The front cover of a tracked robot is a bent steel arch on a deck, and this part closes it at the rear, carries the electronics and ties the cover to the hood behind. Measure y from the middle, positive to the robot's right as it faces forward, and z from the deck. The arch is 1,166 mm wide and 548 high inside, with 73 mm shoulders; its 2 mm thick feet turn 40 mm inward along the deck. In front hang a computer (M5 at y ±119, z 130) and two radio units (M5 at y ±21 and ±189, z 270), 2.8 kg in all. The hood's two flanges lie flat on the panel's rear face, and are held by M6 screws, driven from behind, at y ±558, z 120, 250 and 375. Four cables need 30 mm grommet holes at y −460, −410, −360 and −310, z 42. Nobody can hold a nut on the far side of the panel while driving a screw, from the front or from behind. It sees dust and vibration.

One flat panel does all three jobs, so no separate equipment plate is needed. It is laser-cut from 2 mm DC01, which matches the arch for welding, and follows the arch's inside at 1,166 x 548 mm with 73 mm corners. The edge is stitch-welded to the arch along both sides and the top, and this stiffens the sheet enough for 2.8 kg.

At the deck both corners are notched, 39 mm wide and 6 high. The notches pass over the arch's feet and their bends.

Since nobody can hold a nut on the far side, every screw gets a pressed-in clinch nut: 6.4 mm holes for the six M5 and 8.7 mm for the six M6. The M5 nuts sit on the rear face and the M6 nuts on the front face, each opposite its screw's head. On the rear face the M6 nuts, 4 mm high, would hold the hood's flanges off the panel. The cable holes are cut in the same pass. The panel has no bends. It is powder coated together with the cover, with the threads masked.

The model, in OpenSCAD:

```openscad
// Cover back, drawn lying flat: x is the brief's y, y is the brief's z, and the thickness runs rearward from the front face at z = 0.

$fn = 96;

SHEET = 2;
BODY_Y = 585;
FOOT_W = 40;
COVER_H = 550;
COVER_R = 75;
PORT_Z = 42;
COVER_PORT_YS = [-460, -410, -360, -310];
HOOD_FLANGE = [50, 8, 400];
HOOD_FLANGE_ZS = [120, 250, 375];
EAR = 9;
COMPUTER = [220, 120, 55];
RECEIVER = [150, 90, 35];
COMPUTER_AT = [0, 130];
RECEIVER_AT = [[-105, 270], [105, 270]];
SHEET_GROMMET_HOLE = 30;
CLINCH_HOLE_5 = 6.4;
CLINCH_HOLE_6 = 8.7;
eps = 0.01;

function ear_holes(size, at = [0, 0]) =
    [for (side = [-1, 1]) [at[0] + side * (size[0] / 2 + EAR), at[1]]];

function cover_ports() = [for (y = COVER_PORT_YS) [y, PORT_Z]];

function flange_screws() =
    [for (side = [-1, 1], z = HOOD_FLANGE_ZS) [side * (BODY_Y - SHEET - HOOD_FLANGE[0] / 2), z]];

function cover_nuts() = concat(
    ear_holes(COMPUTER, COMPUTER_AT),
    [for (at = RECEIVER_AT, hole = ear_holes(RECEIVER, at)) hole]
);

// Round holes through the sheet.
module holes(d, spots) {
    for (p = spots)
        translate([p[0], p[1], -eps])
            cylinder(d = d, h = SHEET + 2 * eps);
}

// What fits inside a cover of that height and shoulder radius, clear of its feet.
module body_section(height, r) {
    inner = BODY_Y - SHEET;
    foot = BODY_Y - FOOT_W - 1;
    shoulder = r - SHEET;

    translate([-foot, 0])
        square([2 * foot, 7]);
    hull() {
        translate([-inner, 6])
            square([2 * inner, 1]);
        for (side = [-1, 1])
            translate([side * (inner - shoulder), height - SHEET - shoulder])
                circle(shoulder, $fn = 240);
    }
}

difference() {
    linear_extrude(SHEET)
        body_section(COVER_H, COVER_R);
    holes(CLINCH_HOLE_5, cover_nuts());
    holes(CLINCH_HOLE_6, flange_screws());
    holes(SHEET_GROMMET_HOLE, cover_ports());
}
```
